A suction hood for sewer silt needs a yielding left corner, since in the smallest round pipe the wall pushes nearly 40 mm into it each time the head goes down. Heights are measured down from the roof's underside: the steel floor's underside is at 48 mm and ends 140 mm from the robot's middle, flat ground is at 62 mm, and the roof reaches 203 mm out. The hood's corner is 205 mm out and 32 mm behind its mouth; from there the corner piece's middle line runs inward and rearward at 28°. A 3 mm steel back wall lies against the piece's front, from 10 mm along. The wall's lower edge slants from 8 mm down there to 45 mm down at 72 mm along, which leaves the corner free to yield. It has two 5.5 mm holes 28 and 76 mm along and 8 mm down; their M5 screws go into a steel strip, which clamps the piece from behind. It must close the corner to suction, spring back, and stand oily sewage.

Only something soft can both seal this corner and give way by 40 mm, so I use 3 mm NBR sheet, which stands oil. It is cut flat by knife from uncured sheet, then cured on a form, which sets its two folds; sheet that is already cured would spring back flat. At one a robot, a moulding tool wouldn't pay.

One fold turns the back strip forward into a side flap at the hood's corner. The other turns its lower edge into a floor flap, which fills the triangle between the steel floor and the pipe's wall, out to 210 mm. The floor flap's underside lies 56 mm down, 6 mm above flat ground.

Side and floor flaps aren't joined: a 4 mm slit between them lets each fold on its own, and lets the piece be cut from one flat sheet. The back strip runs 86 mm in from the corner, behind the steel wall and past both screw holes. The top edge stops 0.5 mm under the roof.

CAD program (build123d, mm):

```python
"""Left wing. The hood's corner is of rubber: it wipes the wall of a round pipe, and gives way to it.

Z runs up from flat ground, with the roof's underside at 62; X runs out from the robot's middle, and Y rearward, with the hood's mouth at -258.
"""

import math
from collections import namedtuple
from build123d import *

HOOD_T = 3
HOOD_TOP = 62
HOOD_X = 210
HOOD_MOUTH = -258
HOOD_CORNER, HOOD_SWEEP = (205, -226), 28  # of the wings' middle line
WING_FLOOR = 6
WING_L = 86
WING_FOLD = (5, 68)
WING_SCREWS = (28, 76)
WING_SCREW_Z = 54
CLEAR = {2: 2.4, 3: 3.4, 4: 4.5, 5: 5.5, 6: 6.6, 8: 9, 10: 11}
UP = (0, 0, 1)
Drilling = namedtuple("Drilling", "at along d depth pitch blind reamed")


def polar(r, angle, about=(0, 0)):
    return about[0] + r * math.cos(math.radians(angle)), about[1] + r * math.sin(math.radians(angle))


def drilled(points, along, d, depth, blind=False, reamed=False):
    return [Drilling(tuple(at), tuple(along), d, depth, 0, blind, reamed) for at in points]


def core_d(hole):
    return round(hole.d - hole.pitch + 0.01, 1)


def facing(at, along, across=None):
    """A place whose z points along the given way."""
    return Location(Plane(at, x_dir=across, z_dir=along))


def broken(points):
    """The corners of a turned section; a third number chamfers that corner."""
    corners = []
    for before, point, after in zip([points[-1], *points], points, [*points[1:], points[0]]):
        for other in (before, after) if len(point) > 2 else (None,):
            share = point[2] / math.dist(point[:2], other[:2]) if other else 0
            corners.append(tuple(point[i] + (other[i] - point[i]) * share if other else point[i] for i in (0, 1)))
    return corners


def half_section(points):
    """A turned section of (radius, z) corners, to revolve about z."""
    return Face(Wire.make_polygon([(r, 0, z) for r, z in broken(points)]))


def outline(points, plane=Plane.XY):
    """A flat face through the corners; a third number rounds that corner."""
    face = Face(Wire.make_polygon([p[:2] for p in points]))
    for x, y, radius in (p for p in points if len(p) > 2):
        face = face.fillet_2d(radius, [face.vertices().sort_by_distance((x, y, 0))[0]])
    return plane.from_local_coords(face if face.normal_at().Z > 0 else -face)


def folded(middle, t, plane=Plane.XY, radius=None):
    """The section of a sheet of thickness t, bent along its middle line; the inside radius is t unless it is given."""
    points, sides, radius = [Vector(*p) for p in middle], ([], []), radius or t
    ways = [(b - a).normalized() for a, b in zip(points, points[1:])]
    for point, before, after in zip(points, [ways[0], *ways], [*ways, ways[-1]]):
        mitre, turn = Vector(0, 0, 1).cross(before + after) / (1 + before.dot(after)), before.cross(after).Z
        for side, sign in zip(sides, (1, -1)):
            corner = point + mitre * sign * t / 2
            side.append((corner.X, corner.Y, radius if turn * sign > 0 else radius + t) if abs(turn) > 1e-6 else (corner.X, corner.Y))
    return outline(sides[0] + sides[1][::-1], plane)


def drill(holes):
    """Cuts the holes. A blind one ends in the drill's point, three pitches past its thread."""
    tools = []
    for hole in holes:
        r, steps = hole.d / 2, [(0, 0), (hole.d / 2, 0), (hole.d / 2, hole.depth)]
        if hole.blind and hole.pitch:
            r = core_d(hole) / 2
            steps += [(r, hole.depth), (r, hole.depth + 3 * hole.pitch)]
        steps.append((0, steps[-1][1] + 0.6 * r * hole.blind))
        tools.append(Solid.revolve(half_section(steps), 360, Axis.Z).moved(facing(hole.at, hole.along)))
    for size in sorted({(h.d, h.along) for h in holes}):
        add([tool for tool, h in zip(tools, holes) if (h.d, h.along) == size], mode=Mode.SUBTRACT)


WALL_WAY, WALL_OUT = polar(1, 180 - HOOD_SWEEP), polar(1, 90 - HOOD_SWEEP)


def on_hood(along, behind, side=1):
    """A place of the plan, so far in from the hood's corner and so far behind the wing's middle."""
    x, y = (HOOD_CORNER[i] + along * WALL_WAY[i] + behind * WALL_OUT[i] for i in (0, 1))
    return side * x, y


def hood_at(x, behind):
    """Where a line so far behind the wing's middle comes to that x."""
    return x, on_hood((abs(x) - on_hood(0, behind)[0]) / WALL_WAY[0], behind)[1]


def hood_face(behind, side=1):
    """An upright plane in the hood's back, so far behind the wing's middle, that looks into the hood. X runs along it, toward the corner on the left and from it on the right; Y is up."""
    inward = Vector(-side * WALL_OUT[0], -WALL_OUT[1], 0)
    return Plane(on_hood(0, behind, side), x_dir=Vector(UP).cross(inward), z_dir=inward)


def wing_screws(behind, side):
    return [Location(hood_face(behind, side)) * Pos(-side * along, WING_SCREW_Z) for along in WING_SCREWS]


def wing_holes(side):
    return drilled([place.position for place in wing_screws(HOOD_T, side)], hood_face(0, side).z_dir, CLEAR[5], 3 * HOOD_T)


t, (start, end) = HOOD_T, WING_FOLD
foot, floor = WING_FLOOR + 2 * t, WING_FLOOR + t / 2
across = Plane(on_hood(start, 0), x_dir=(*WALL_OUT, 0), z_dir=(*polar(1, -HOOD_SWEEP), 0))
flap = [on_hood(end, -2 * t), (on_hood(end, -2 * t)[0], HOOD_MOUTH, 3), (HOOD_X, HOOD_MOUTH, 3), (*hood_at(HOOD_X, -2 * t), 3)]
with BuildPart() as wing:
    extrude(folded([(HOOD_CORNER[0], HOOD_MOUTH), HOOD_CORNER, on_hood(WING_L, 0)], t, Plane.XY.offset(foot + 1)), HOOD_TOP - foot - 1.5)
    extrude(folded([(0, foot + 1), (0, floor), (-2 * t, floor)], t, across), start - end)
    extrude(outline(flap, Plane.XY.offset(WING_FLOOR)), t)
    drill(wing_holes(1))

result = wing.part
```
